A cylinder rolls a grapple head by a crank, and its 40 mm trunnion pins need two supports on the wrist, 152 mm apart. Design one pattern for both; 50 a year.

Measure right and up from the roll axis. The trunnion centre is at 255, 335. Each pin runs in a wrapped bush, 44 mm outside and 25 mm long. The cylinder goes in from the right, so the right half of each seat is a removable cap. The wrist's cheek is a flat wall at 90 right, and at the rear it spans only 205 to 345 up. A round housing, 355.6 mm across on the roll axis, lies under the front support but ends before the rear one. A tie bar between the supports fills 90 to 170 right and 255 to 325 up. The cylinder works up and down with at most 141 kN in all.

The load is upright and acts 165 mm out from the cheek. The front plate can rest on the housing, so I let it sweep down in a 160 mm radius and land on the housing's flank along about 130 mm of arc. The rear plate has the same outline but hangs on cheek and tie only, so I count on the front one for the cylinder's moment.

The plate is 25 mm S355, as wide as the bush. It ends at the trunnion's centre line, where the cap begins. The force runs along that joint and would slide the cap, so the plate has a tenon, 12 mm deep and 119.95 mm high, that keys into the cap. The two M12 threads, 88 mm apart, then only clamp.

The outline is laser-cut. The tenon is milled, because the laser's edge is too coarse for a 0.05 mm fit. After welding, the 44 mm seats are reamed in line with the caps screwed on.

The part in CadQuery (millimetres):

```python
"""Trunnion plate."""

import cadquery as cq

WELD_GAP = 0.4  # a cut hole is so much larger than the tube that is welded in it
LINER = (40, 44, 25)  # wrapped bush: bore, seat, length
ROLL_Z = -460
WRIST_GAP = 150
WRIST_T = 15
HOUSING = 355.6
CRANK = 255
TRUNNION_Z = -125
TRUNNION_T = 25
TRUNNION_H = 160
CAP_SCREWS = 88
TRUNNION_FOOT, TRUNNION_KNEE = (170, 45), (195, 205, 160)  # from the roll axis: the plate sweeps down onto the housing's flank
TENON = (12, 120)
TIE_TOP = -135
TENON_PLAY = 0.05

WRIST_OUT = WRIST_GAP / 2 + WRIST_T


def split_line(tenon, deep):
    """Where a trunnion's plate and cap meet, from below."""
    half = [(0, tenon / 2), (-deep, tenon / 2), (-deep, TRUNNION_H / 2)]
    return [(x, -y) for x, y in half[::-1]] + half


z, half, back = TRUNNION_Z - ROLL_Z, TRUNNION_H / 2, TIE_TOP - ROLL_Z
corners = [TRUNNION_KNEE, (190, z + half, 30), (130, back, 30)]

piece = (
    cq.Workplane("XY")
    .polyline([
        (WRIST_OUT, TRUNNION_FOOT[1]),
        TRUNNION_FOOT,
        corners[0][:2],
        *[(CRANK + x, z + y) for x, y in split_line(TENON[1] - TENON_PLAY, TENON[0])],
        corners[1][:2],
        corners[2][:2],
        (WRIST_OUT, back),
    ])
    .close()
    .extrude(TRUNNION_T)
)
for x, y, radius in corners:
    piece = (
        piece.edges("|Z")
        .edges(cq.selectors.NearestToPointSelector((x, y, TRUNNION_T / 2)))
        .fillet(radius)
    )

housing = cq.Workplane("XY").circle((HOUSING + WELD_GAP) / 2).extrude(TRUNNION_T)
seat = cq.Workplane("XY").center(CRANK, z).circle(LINER[1] / 2).extrude(TRUNNION_T)
screws = (
    cq.Workplane("YZ", origin=(CRANK, z, TRUNNION_T / 2))
    .rarray(CAP_SCREWS, 1, 2, 1)
    .circle(12 / 2)
    .extrude(-26)
)

result = piece.cut(housing).cut(seat).cut(screws)
```
